We need 400 screws a year to drive the carriage of a linear axis, with 4,000 N either way, 20 N m and up to 2,400 rpm. Take x from the motor's mounting face, inward.

The motor's coupling takes a shaft 18 mm across and 45 long in front of that face, with a 6 x 6 x 40 key. A bearing of 20 mm bore sits from x 10 to 32.2 and takes all the thrust. In front of it come a 2.5 mm spacer, a 1 mm tab washer with a 3.8 mm inner tab, and a lock nut M20 x 1, 6 mm thick. Behind it, the first 12 mm run inside a ring of 30 mm bore. A second bearing, 17 mm bore and 12 wide, starts at x 531 and is kept on by a circlip 17 x 1.

The bronze nut is Tr 28 x 10 P5, two starts, 52 mm long, and its middle travels from x 157 to 413. The carriage must return within 0.2 mm. We have no machine to roll or whirl threads.

Nothing on the screw is larger than its 28 mm thread, so it is turned from C45 bar near that size. A 12 mm collar at full diameter stops the thrust bearing and still turns inside the 30 mm ring. The lock nut pulls the bearing against it, so one bearing holds both ways.

The thread is chased in light cuts and polished. Necks of 22 mm, just under the 22.5 mm root, let the tool run out at both ends. The groove is cut 0.16 mm wider than the nut's thread, which leaves play inside the 0.2 allowed.

The shaft is weakest at its keyway, 3.5 mm deep. Counting only the 14.5 mm core left there, 20 N m gives 16 x 20,000 / (π x 14.5³) = 33 MPa. A 5 mm groove runs on from the keyway for the washer's tab. Both journals are ground 0.01 mm over the bearing bores, with undercuts at their shoulders. The far end stands 4 mm past its bearing, for the circlip groove.

The part in build123d (millimetres):

```python
"""Lead screw."""

import math
from build123d import *

LEAD_IN = 0.5
PROFILE_L = 480
BLOCK_T = 45
RECESS_DEEP = 10
LENGTH = PROFILE_L + 2 * BLOCK_T
FIXED_BORE = 20
FIXED_W = 22.2
FLOAT_BORE = 17
FLOAT_W = 12
FLOAT_INSET = 6
JOURNAL_FIT, UNDERCUT_W, UNDERCUT_DEEP = 0.01, 2, 0.2  # both journals are ground to m5
CLIP_GROOVE_D = 16.2
CLIP_GROOVE_W = 1.1
COLLAR_X = RECESS_DEEP + FIXED_W
FLOAT_X = LENGTH - BLOCK_T + FLOAT_INSET
SHAFT_D, SHAFT_L, SHAFT_CHAMFER = 18, 45, 1
KEY_W, KEY_L, KEYWAY_DEEP, KEY_FIT = 6, 40, 3.5, 0.03  # DIN 6885 A 6 x 6 x 40, tight in a P9 keyway
SCREW_D, PITCH, STARTS, FLANK, CREST_GAP, BACKLASH = 28, 5, 2, 15, 0.25, 0.16
LOCK_RELIEF_X, LOCK_RELIEF_W, LOCK_RELIEF_D = 7, 1.5, 18.4
TAB_GROOVE_W, TAB_GROOVE_Z, TAB_GROOVE_X = 5, 7.5, (-5.5, 6.5)  # for the washer's inner tab, run on from the keyway
NECK_D, COLLAR_W, NECK_W, TAIL_NECK_W, TAIL = 22, 12, 18, 10, 4  # thread run-outs and the far end
LEAD = PITCH * STARTS
PITCH_D = SCREW_D - PITCH / 2
ROOT_D = SCREW_D - PITCH - 2 * CREST_GAP
THREAD_FROM, THREAD_TO = COLLAR_X + COLLAR_W + NECK_W, FLOAT_X - TAIL_NECK_W
SCREW_END = FLOAT_X + FLOAT_W + TAIL
CARRIAGE_X = 289


def turn(profile):
    """Revolves a half section (radius, z) about z."""
    with BuildSketch(Plane.XZ) as half:
        with BuildLine():
            Polyline(*profile, close=True)
        make_face()
    with BuildPart() as body:
        revolve(half.sketch, axis=Axis.Z)
    return body.part


def groove_width(d, at_pitch_line, outward):
    """A thread groove's width at diameter d; outward is 1 on the screw and -1 in the nut."""
    return at_pitch_line + outward * (d - PITCH_D) * math.tan(math.radians(FLANK))


def thread_groove(root_d, open_d, at_pitch_line):
    """One turn of the groove, starting at z = 0."""
    outward = 1 if open_d > root_d else -1
    root, mouth = (groove_width(d, at_pitch_line, outward) / 2 for d in (root_d, open_d))
    with BuildPart() as groove:
        with BuildSketch(Plane.XZ):
            with BuildLine():
                Polyline((root_d / 2, -root), (open_d / 2, -mouth), (open_d / 2, mouth), (root_d / 2, root), close=True)
            make_face()
        sweep(path=Helix(LEAD, LEAD, PITCH_D / 2), is_frenet=True)
    return groove.part


def screw_blank():
    """Half sections of the drive end and the far end, each from the axis to the thread's diameter; z is the product's x."""
    r, neck, shaft, lock = SCREW_D / 2, NECK_D / 2, SHAFT_D / 2, FIXED_BORE / 2
    fixed, tail, clip = (FIXED_BORE + JOURNAL_FIT) / 2, (FLOAT_BORE + JOURNAL_FIT) / 2, FLOAT_X + FLOAT_W
    drive = [
        (0, -SHAFT_L), (shaft - SHAFT_CHAMFER, -SHAFT_L), (shaft, SHAFT_CHAMFER - SHAFT_L), (shaft, 0),
        (lock - 0.7, 0), (lock, 0.7), (lock, LOCK_RELIEF_X), (LOCK_RELIEF_D / 2, LOCK_RELIEF_X),
        (LOCK_RELIEF_D / 2, LOCK_RELIEF_X + LOCK_RELIEF_W), (fixed, LOCK_RELIEF_X + LOCK_RELIEF_W),
        (fixed, COLLAR_X - UNDERCUT_W), (fixed - UNDERCUT_DEEP, COLLAR_X - UNDERCUT_W), (fixed - UNDERCUT_DEEP, COLLAR_X),
        (r - LEAD_IN, COLLAR_X), (r, COLLAR_X + LEAD_IN), (r, COLLAR_X + COLLAR_W), (neck, COLLAR_X + COLLAR_W),
        (neck, THREAD_FROM), (r, THREAD_FROM + r - neck),
    ]
    far = [
        (0, SCREW_END), (tail - SHAFT_CHAMFER, SCREW_END), (tail, SCREW_END - SHAFT_CHAMFER), (tail, clip + CLIP_GROOVE_W),
        (CLIP_GROOVE_D / 2, clip + CLIP_GROOVE_W), (CLIP_GROOVE_D / 2, clip), (tail, clip),
        (tail, FLOAT_X + UNDERCUT_W), (tail - UNDERCUT_DEEP, FLOAT_X + UNDERCUT_W), (tail - UNDERCUT_DEEP, FLOAT_X),
        (neck, FLOAT_X), (neck, THREAD_TO), (r, THREAD_TO - r + neck),
    ]
    return drive, far


drive, far = screw_blank()
first, last = (math.floor((x - CARRIAGE_X) / PITCH) for x in (THREAD_FROM - LEAD, THREAD_TO))
with BuildPart() as screw:
    add(turn(drive + far[::-1]))
    with BuildSketch(Plane(origin=(0, SHAFT_D / 2 - KEYWAY_DEEP, -SHAFT_L / 2), x_dir=(0, 0, 1), z_dir=(0, 1, 0))):
        SlotOverall(KEY_L, KEY_W - KEY_FIT)
    extrude(amount=KEY_W, mode=Mode.SUBTRACT)
    with BuildSketch(Plane(origin=(0, TAB_GROOVE_Z, sum(TAB_GROOVE_X) / 2), x_dir=(0, 0, 1), z_dir=(0, 1, 0))):
        SlotCenterToCenter(TAB_GROOVE_X[1] - TAB_GROOVE_X[0], TAB_GROOVE_W)
    extrude(amount=TAB_GROOVE_W, mode=Mode.SUBTRACT)
    with Locations(*[(0, 0, CARRIAGE_X + k * PITCH) for k in range(first, last + 1)]):
        add(thread_groove(ROOT_D, SCREW_D + 2 * CREST_GAP, PITCH / 2 + BACKLASH), mode=Mode.SUBTRACT)

result = screw.part
```
